This end shield carries a servo motor's front bearing and hangs the whole motor on a gearhead. Distances run rearward from the mounting face. The gearhead has a 180 mm square face, a 152 mm pilot bore deeper than the shield's 7 mm spigot, and four M12 screws on a 200 circle at 45°. The stator housing begins at 17 with a 168 mm bore, a 4.3 mm hole for a 4 mm dowel at (36, -83.5) and eight M8 threads at (±47, ±80) and (±80, ±47); that joint is sealed by 2 mm O-ring cord. The bearing, 80 mm across, lies from 8 to 29, and a plate behind it is drawn up by three M6 screws from the front, evenly spaced from the top on a 112 circle, with 10 x 1 bonded seals under their heads to close the holes into the motor. A 45 x 4 shaft seal starts at 2, with an optional 52 x 7 one ahead of it. Windings begin at 37. The bearing brings 2,350 N radially and 800 N axially; peak torque is 70 N m. 3,000 a year.

The flange must be a solid 17 mm at its screws, too thick to pressure-cast soundly, so I pour A356 in a gravity die and machine only the joint faces, fits and holes. Between hub and rim a 5 mm web is enough, with six ribs on each side: 12 mm wide in front, 4 mm wide and 11 mm high behind.

The bearing bore is 79.98 mm, so the shield is warmed to take the ring, and about 5 mm of wall stands around it. The boss stops at 28.7 mm, which leaves the ring 0.3 mm proud so that the plate clamps the ring and not the casting.

The rear register is 167.98 mm, only 0.02 mm under its bore, because it centres the rotor. Its groove is 1.5 mm deep and squeezes the 2 mm cord by a quarter. The M8 heads sink 9 mm into the flange, so nothing stands against the gearhead. The M6 heads sit in 12 mm bores reached from the front recess.

The model, in CadQuery:

```python
"""Front shield."""

import cadquery as cq
from math import cos, radians, sin, sqrt, tan

FLANGE, FLANGE_R, FLANGE_T = 180, 22, 17
MOUNT_PCD, MOUNT_D = 200, 13  # for four M12 socket screws, ISO 4762
SPIGOT_D, SPIGOT_H = 152, 7
LAND_D, LAND_H = 139, 6.5
RECESS_D, HUB_D = 130, 67.5
RIB_W, RIB_H, RIB_EDGE_R, RIB_BOSS_D = 12, 5, 1.2, 22
SEAT_D, SEAT_DEPTH, THROAT_D = 52, 7.3, 38  # the seat takes an optional 35 x 52 x 7 shaft seal, DIN 3760
LOBE_R, RELIEF_R = 10, 23
LOBE_OUT = FLANGE / 2 - LOBE_R
LOBE_IN = LOBE_OUT - RELIEF_R - LOBE_R
EDGE = 0.5  # chamfers and lead-ins
STOCK = 1
SHIELD_DRAFT = 1.2
WEB_T = 5
BEARING_BOSS_D, WINDING_ROOM_D, BACK_RIB_Z, BACK_RIB_W, SCREW_BOSS_D = 91, 158, 16, 4, 17
REGISTER_D, REGISTER_L, REGISTER_PLAY = 168, 7, 0.1
CENTRING_PLAY = 0.02  # in the stator housing's two registers, which set the bearings true to the stator and the flange
GROOVE_W = 3
GROOVE_DEPTH = 1.5
GROOVE_AT = 2
LOBES_A = [(x * LOBE_IN, y * LOBE_OUT) for x in (1, -1) for y in (1, -1)]  # on top and underneath
LOBES_B = [(y, x) for x, y in LOBES_A]  # at the sides
LOBES = LOBES_A + LOBES_B
CLEAR = {2: 2.2, 3: 3.4, 4: 4.5, 6: 6.6, 8: 9}
M8_BORE = 14
FRONT_SINK = 9
DOWEL_D = 4
DOWEL_AT = (36, -83.5)
DOWEL_OUT = 6
RETAINER_PCD, RETAINER_ANGLE, RETAINER_BORE = 112, 90, 12
RETAINER_SEAT = 6.5
RETAINER_ID = 70
FRONT_BEARING, FRONT_BEARING_X = (35, 80, 21), 8  # 6307
FRONT_SHOULDER_X = FRONT_BEARING_X + FRONT_BEARING[2]
FRONT_BOSS_X = FRONT_SHOULDER_X - 0.3  # the narrowest outer ring, 20.88, still stands proud, so that the retainer grips it
FRONT_BORE_D = FRONT_BEARING[1] - 0.02  # M7: the shield is warmed to take the ring
SEAL, SEAL_X = (35, 45, 4), 2


def polar(radius, angle):
    return radius * cos(radians(angle)), radius * sin(radians(angle))


def circle_of(diameter, count, first=0):
    return [polar(diameter / 2, first + 360 * k / count) for k in range(count)]


MOUNT_HOLES = circle_of(MOUNT_PCD, 4, 45)
RETAINER_HOLES = circle_of(RETAINER_PCD, 3, RETAINER_ANGLE)


def turned(points):
    """A closed outline of (radius, z) points, revolved about the shaft's axis."""
    return cq.Workplane("XZ").polyline(points).close().revolve(360, (0, 0, 0), (0, 1, 0))


def stepped(*steps):
    """A round hole, core pin or boss through (diameter, z) steps."""
    return turned([(0, steps[0][1]), *[(d / 2, z) for d, z in steps if d], (0, steps[-1][1])])


def cone(diameter, z_from, z_to, draft):
    """A cast boss or core that has this diameter at z_from, and grows toward z_to by its draft."""
    return stepped((diameter, z_from), (diameter + 2 * abs(z_to - z_from) * tan(radians(draft)), z_to))


def point_of(diameter):
    return diameter / 2 / tan(radians(70))


def drilled(diameter, z, depth):
    """A blind hole from z; a negative depth runs toward the front."""
    way = depth / abs(depth)
    return stepped((diameter, z), (diameter, z + depth), (0, z + depth + way * point_of(diameter)))


def at(points, tool):
    """The same tool at each of the points."""
    return cq.Workplane("XY").pushPoints(points).eachpoint(lambda loc: tool.val().moved(loc))


def register(diameter, z, way, play=REGISTER_PLAY):
    """A register's profile from the joint face to its tip: the O-ring groove and the lead-in."""
    r, root = (diameter - play) / 2, diameter / 2 - GROOVE_DEPTH
    steps = [(r, 0), (r, GROOVE_AT), (root, GROOVE_AT), (root, GROOVE_AT + GROOVE_W), (r, GROOVE_AT + GROOVE_W), (r, REGISTER_L - EDGE), (r - EDGE, REGISTER_L)]
    return [(radius, z + way * along) for radius, along in steps]


FAR = 125  # beyond the flange's corners
FRONT_SHIELD_FACE = [(SPIGOT_D / 2, 0), (SPIGOT_D / 2, 0.8 - SPIGOT_H), (SPIGOT_D / 2 - 0.8, -SPIGOT_H), (LAND_D / 2 + EDGE, -SPIGOT_H), (LAND_D / 2, -LAND_H),
                     (SEAT_D / 2 + EDGE, -LAND_H), (SEAT_D / 2, EDGE - LAND_H), (SEAT_D / 2, SEAT_DEPTH - LAND_H)]
FRONT_SHIELD_BORE = [(FRONT_BORE_D / 2 + EDGE, FRONT_BOSS_X), (FRONT_BORE_D / 2, FRONT_BOSS_X - EDGE), (FRONT_BORE_D / 2, FRONT_BEARING_X),
                     (RETAINER_ID / 2, FRONT_BEARING_X), (RETAINER_ID / 2, SEAL_X + SEAL[2]), (SEAL[1] / 2 + EDGE, SEAL_X + SEAL[2]), (SEAL[1] / 2, SEAL_X + SEAL[2] - EDGE),
                     (SEAL[1] / 2, SEAL_X), (THROAT_D / 2, SEAL_X), (THROAT_D / 2, -1)]
FRONT_SHIELD_REGISTER = register(REGISTER_D, FLANGE_T, 1, CENTRING_PLAY)


def front_pockets():
    """The six hollows between the ribs of the front recess."""
    plan = (
        cq.Sketch()
        .circle(RECESS_D / 2 - 0.2)
        .circle(HUB_D / 2 + 0.8, mode="s")
        .parray(RECESS_D / 4, 0, 360, 6)
        .rect(RECESS_D / 2 + 2, RIB_W, mode="s")
        .reset()
        .parray(RETAINER_PCD / 2, 0, 360, 3)
        .circle(RIB_BOSS_D / 2, mode="s")
        .reset()
        .clean()
        .vertices()
        .fillet(3)
        .reset()
    )
    return (
        cq.Workplane("XY", origin=(0, 0, -RIB_H))
        .placeSketch(plan)
        .extrude(RIB_H, taper=6)
        .faces(">Z")
        .edges()
        .fillet(1.5)
        .rotate((0, 0, 0), (0, 0, 1), RETAINER_ANGLE)
    )


def front_recess(nose):
    """The room between hub and spigot, with the hollows in its floor and their edges rounded."""
    return (
        stepped((SPIGOT_D, nose), (SPIGOT_D, -RIB_H))
        .union(front_pockets())
        .edges()
        .filter(lambda e: abs(e.Center().z + RIB_H) < 0.01 and e.Length() < SPIGOT_D)  # the hollows' rims
        .fillet(RIB_EDGE_R)
        .intersect(turned([(HUB_D / 2 - 0.15, nose), (HUB_D / 2 + 0.5, 0), (RECESS_D / 2 - 0.4, 0), (RECESS_D / 2 + 0.25, nose)]))
    )


def rear_pockets():
    """The six hollows between the ribs behind the web."""
    plan = (
        cq.Sketch()
        .circle(WINDING_ROOM_D / 2)
        .circle(BEARING_BOSS_D / 2, mode="s")
        .parray(WINDING_ROOM_D / 4, 0, 360, 6)
        .rect(WINDING_ROOM_D / 2 + 2, BACK_RIB_W, mode="s")
        .reset()
        .parray(RETAINER_PCD / 2 - SCREW_BOSS_D / 2, 0, 360, 3)
        .slot(SCREW_BOSS_D, SCREW_BOSS_D, mode="s")
        .reset()
        .clean()
    )
    smooth = sqrt(RETAINER_PCD ** 2 + SCREW_BOSS_D ** 2) / 2  # where a boss's flanks run into its round end
    hollows = [face.fillet2D(3.5, [v for v in face.Vertices() if abs(v.Center().Length - smooth) > 0.1]) for face in plan]
    return (
        cq.Workplane("XY")
        .newObject(hollows)
        .extrude(-(BACK_RIB_Z - WEB_T), taper=3)
        .faces("<Z")
        .edges()
        .fillet(2)
        .rotate((0, 0, 0), (0, 0, 1), RETAINER_ANGLE)
        .translate((0, 0, BACK_RIB_Z))
    )


def screw_bosses(z, height):
    """The retainer screws' bosses, each tied to the bearing's boss."""
    return (
        cq.Workplane("XY", origin=(0, 0, z))
        .polarArray(RETAINER_PCD / 2 - SCREW_BOSS_D / 2, RETAINER_ANGLE, 360, 3)
        .slot2D(2 * SCREW_BOSS_D, SCREW_BOSS_D)
        .extrude(height, taper=3)
    )


def cast_front_shield():
    back, boss, nose, both = FLANGE_T + STOCK, FRONT_SHOULDER_X + STOCK, -SPIGOT_H - STOCK, 2 * STOCK
    tip = back + REGISTER_L
    flange = cq.Sketch().rect(FLANGE, FLANGE).vertices().fillet(FLANGE_R).reset()
    casting = (
        cq.Workplane("XY", origin=(0, 0, back))
        .placeSketch(flange)
        .extrude(-back - STOCK, taper=SHIELD_DRAFT)
        .union(cone(SPIGOT_D + both, nose, 0, 3))
        .union(cone(REGISTER_D + both, tip, FLANGE_T, 3))
    )
    # front recess, hub and ribs; the hub is cast solid under its riser
    casting = casting.cut(front_recess(nose))
    # bearing boss, room for the end winding, ribs and screw bosses
    seat = FRONT_BEARING[1] / 2 - STOCK
    bearing_seat = (
        turned([(0, boss), (seat, boss), (seat - 0.8, FRONT_BEARING_X + STOCK), (0, FRONT_BEARING_X + STOCK)])
        .faces("<Z")
        .edges()
        .fillet(1.5)
    )
    casting = (
        casting
        .union(stepped((BEARING_BOSS_D + 2, BACK_RIB_Z), (BEARING_BOSS_D + 2, boss)))
        .cut(turned([(BEARING_BOSS_D / 2 - 0.6, boss), (BEARING_BOSS_D / 2, BACK_RIB_Z), (WINDING_ROOM_D / 2, BACK_RIB_Z), (WINDING_ROOM_D / 2 + 0.6, boss)]))
        .cut(rear_pockets())
        .union(screw_bosses(BACK_RIB_Z, boss - BACK_RIB_Z))
        .cut(at(RETAINER_HOLES, cone(RETAINER_BORE - both, -RIB_H, WEB_T - 1.5, -3)))
        .cut(bearing_seat)
    )
    # cored holes
    return (
        casting
        .cut(at(MOUNT_HOLES, cone(MOUNT_D - both, -STOCK, back, -2)))
        .cut(at(LOBES, cone(M8_BORE - both, -STOCK, FRONT_SINK - STOCK, -3)))
        .cut(at(LOBES, cone(CLEAR[8] - both, FRONT_SINK - STOCK, back, -3)))
    )


tip = FLANGE_T + REGISTER_L
shield = (
    cast_front_shield()
    .cut(turned([(FAR, -9), (FAR, 0), *FRONT_SHIELD_FACE, (0, SEAT_DEPTH - LAND_H), (0, -9)]))
    .cut(turned([(FAR, 32), (FAR, FLANGE_T), *FRONT_SHIELD_REGISTER, (70, tip), (70, FRONT_BOSS_X), *FRONT_SHIELD_BORE, (0, -1), (0, 32)]))
    .cut(at(MOUNT_HOLES, stepped((MOUNT_D + 2 * EDGE, 0), (MOUNT_D, EDGE), (MOUNT_D, FLANGE_T))))
    .cut(at(LOBES, stepped((M8_BORE + 2 * EDGE, 0), (M8_BORE, EDGE), (M8_BORE, FRONT_SINK), (CLEAR[8], FRONT_SINK), (CLEAR[8], FLANGE_T))))
    .cut(at(RETAINER_HOLES, stepped((RETAINER_BORE + 2 * EDGE, -RIB_H), (RETAINER_BORE, EDGE - RIB_H), (RETAINER_BORE, RETAINER_SEAT), (CLEAR[6], RETAINER_SEAT), (CLEAR[6], FRONT_SHOULDER_X))))
    .cut(at([DOWEL_AT], drilled(DOWEL_D, FLANGE_T, -DOWEL_OUT - 1)))
)

result = shield
```
